- Houses an infrared wall sensor behind the skin of an underwater robot, and keeps it dry at 4 m depth.
- Datum: the shell's outer skin on the sensor's axis; depths are inward.
- Shell: 3 mm thick and slightly curved, with a 19 mm hole on the axis and two 3.3 mm holes, both 14 mm to one side and 9.5 mm above and below. Screws of 2.9 x 9.5 mm come through these from outside.
- Window: its flange is 20.2 mm across and lies from 3.5 to 5 mm deep. It is bonded in.
- Sensor: 17.6 mm across, from 5 to 27.1 mm deep.
- Lead: 4 mm round, with a polyurethane jacket, leaving along the axis to the rear. Water must not creep in along it.
- Load: 0.4 bar of water. Still parts only.
- 3,000 a year.

A closed cup open only at the front needs sealing in just two places, the window and the lead. It is moulded in ABS, which bonds well to the window and to potting resin and stays out of the sun behind the shell.

The mouth has a recess 21 mm across and 1.5 mm deep, which takes the window's flange flush. Behind it the bore narrows by its draft from 18.6 to 17.8 mm, and so centres the sensor at its rear. The outside is 23.6 mm across, so the wall is about 2.5 mm, and 1.3 mm at the recess, far more than 0.4 bar needs.

At the back, a well 8 mm wide and 12 mm deep surrounds the lead. Filled with elastic polyurethane resin, which bonds to the polyurethane jacket, it grips the lead over three diameters, a long way for water to creep. A 2.4 mm floor with a 4 mm hole keeps the resin out of the sensor's bore.

Two bosses of 6.4 mm at the mouth meet the shell's holes. The screws cut their own thread in 2.3 mm holes there, outside the sealed space, and a short rib ties each boss to the cup.

The model, in CadQuery:

```python
"""Sensor pod. z = 0 is the shell's outer skin on the sensor's axis, and depths run towards -z; the lead is potted in the well at its back"""

from math import hypot, radians, tan
import cadquery as cq

DRAFT = 1
FINE = 0.6
PILOT = {2.9: 2.3, 3.5: 2.8, 4.2: 3.35}  # holes that tapping screws form their thread in
SENSOR_SCREWS = [(14, 9.5), (14, -9.5)]
SENSOR_LEAD_D = 4


def lean(height, angle=DRAFT):
    return abs(height) * tan(radians(angle))


def bar(a, b, width, z0, z1, draft=DRAFT):
    """A rib from a to b, which narrows by the draft on its way from z0 to z1."""
    dx, dy = b[0] - a[0], b[1] - a[1]
    middle = ((a[0] + b[0]) / 2, (a[1] + b[1]) / 2, z0)
    plane = cq.Plane(origin=middle, xDir=(dx, dy, 0), normal=(0, 0, z1 - z0))
    return cq.Workplane(plane).rect(hypot(dx, dy), width).extrude(abs(z1 - z0), taper=draft)


def peg(at, d, z0, z1, draft=DRAFT):
    """A round body, d across at z0, which narrows by the draft towards z1."""
    height = abs(z1 - z0)
    cone = cq.Solid.makeCone(
        d / 2, d / 2 - lean(height, draft), height, cq.Vector(*at, z0), cq.Vector(0, 0, z1 - z0)
    )
    return cq.Workplane(obj=cone)


def pilot(at, d, z0, z1):
    """The moulded hole for a tapping screw of size d, with its mouth at z0."""
    return peg(at, PILOT[d], z0, z1, FINE)


O = (0, 0)
POD_FACE = -3.5
POD_DEPTH, POD_WELL = 26, (8, 12)
POD_END = POD_FACE - POD_DEPTH - POD_WELL[1]

pod = (
    peg(O, 23.6, POD_FACE, POD_FACE - POD_DEPTH)
    .union(peg(O, POD_WELL[0] + 4.6, POD_FACE - POD_DEPTH, POD_END))
    .cut(peg(O, POD_WELL[0], POD_END, POD_FACE - POD_DEPTH))
)

for x, y in SENSOR_SCREWS:
    pod = pod.union(peg((x, y), 6.4, POD_FACE, POD_FACE - 9))
    pod = pod.union(bar((0.62 * x, 0.62 * y), (0.9 * x, 0.9 * y), 2.4, POD_FACE, POD_FACE - 8))

face = cq.Workplane("XY", origin=(0, 0, POD_FACE))
pod = (
    pod.cut(face.circle(21 / 2).extrude(-1.5))
    .cut(peg(O, 18.6, POD_FACE, POD_FACE - POD_DEPTH + 2.4))
    .cut(face.circle(SENSOR_LEAD_D / 2).extrude(POD_END - POD_FACE))
)

for at in SENSOR_SCREWS:
    pod = pod.cut(pilot(at, 2.9, POD_FACE, POD_FACE - 10))

result = pod
```
